Inside a robot's turning joint, three lines pass up a fixed steel tube and twist as the arm turns. This sleeve keeps them off the steel.
- Tube: 54 mm bore, 143 mm long, 60 mm outside, edges chamfered 1 mm, open to the top for fitting.
- Round the tube's top is a turning bore of 64 mm, which must not be touched.
- Lines: a 24 mm loom, a 19 mm welding cable and an 8 mm gas hose, all free to move past each other.
- Motion: up to 167° each way.
- It must stay put without screws, and come out when worn.
- Dry, some dust; 2,000 needed a year.

Acetal slides well against cable sleeves without grease, and it turns cleanly from tube, so no mould has to be paid for.

A 2 mm wall leaves a 50 mm bore. The three lines fill 40% of it, and the two thickest side by side take 43 mm, so they can shift as they twist.

The outside is 54.1 mm, a light press of 0.1 mm in the tube. A collar of 59 mm, 5 mm high, rests on the tube's top edge. It takes the push of fitting, covers the steel corner and stays 2.5 mm clear of the turning bore. At the bottom the liner stands 2 mm out of the tube, so the cables bend over plastic there too. All its edges but the lip's upper one are broken by 0.6 mm.

The press alone wouldn't keep the liner put: across 54 mm, acetal shrinks 0.005 mm more than steel for each degree, so about 20 °C of cooling uses up the 0.1 mm, and creep takes some of it sooner. The lines could then turn the liner and drag it upward. So the 2 mm below the tube carry a lip of 54.8 mm with a sharp upper edge. The tube's chamfer opens the bore to 56 mm there, so the liner can rise 0.6 mm before the lip catches on the slope. To go on, the lip must be squeezed by 0.8 mm, or 1.5%: about 40 N/mm² in a section of 4.4 mm², which takes over 1,000 N of lift, far more than lines that rub past can give. In fitting, the lip is squeezed as much on its way down the tube; its lower edge, broken to 53.6 mm, leads it in. The lip doesn't stop the liner from turning on the spot, but it is round, so that bares no steel, and acetal runs dry on steel. A worn liner is slit lengthwise and drawn out.

The model, in FreeCAD:

```python
"""Tube liner. z counts up from the floor under the robot; the steel tube stands from z = 61 to 204."""

import FreeCAD as App
import Part
from FreeCAD import Vector


def spun(profile):
    """Revolves (radius, height) points about the z axis."""
    points = [Vector(r, 0, z) for r, z in profile]
    face = Part.Face(Part.makePolygon(points + points[:1]))
    return face.revolve(Vector(0, 0, 0), Vector(0, 0, 1), 360)


def contour(z0, steps, edge, side):
    """(radius, z) along an outside (side 1) or a bore (side -1), with its sharp edges chamfered."""
    points, z = [], z0
    for k, (d, end) in enumerate(steps):
        rises = [side * (d - steps[j][0]) / 2 if 0 <= j < len(steps) else 9 for j in (k - 1, k + 1)]
        a, b = (edge if rise > 1.5 * edge else 0 for rise in rises)
        points += [(d / 2 - side * a, z), (d / 2, z + a), (d / 2, end - b), (d / 2 - side * b, end)]
        z = end
    return list(dict.fromkeys(points))


def turned(z0, outside, bore, edge):
    return spun(contour(z0, outside, edge, 1) + contour(z0, bore, edge, -1)[::-1])


DECK_UNDER = 66
CABLE_TUBE_Z0 = DECK_UNDER - 5

liner = turned(CABLE_TUBE_Z0 - 2, [(54.8, CABLE_TUBE_Z0), (54.1, 204), (59, 209)], [(50, 209)], 0.6)  # the lip under the tube keeps it from rising

result = liner
Part.show(result)
```
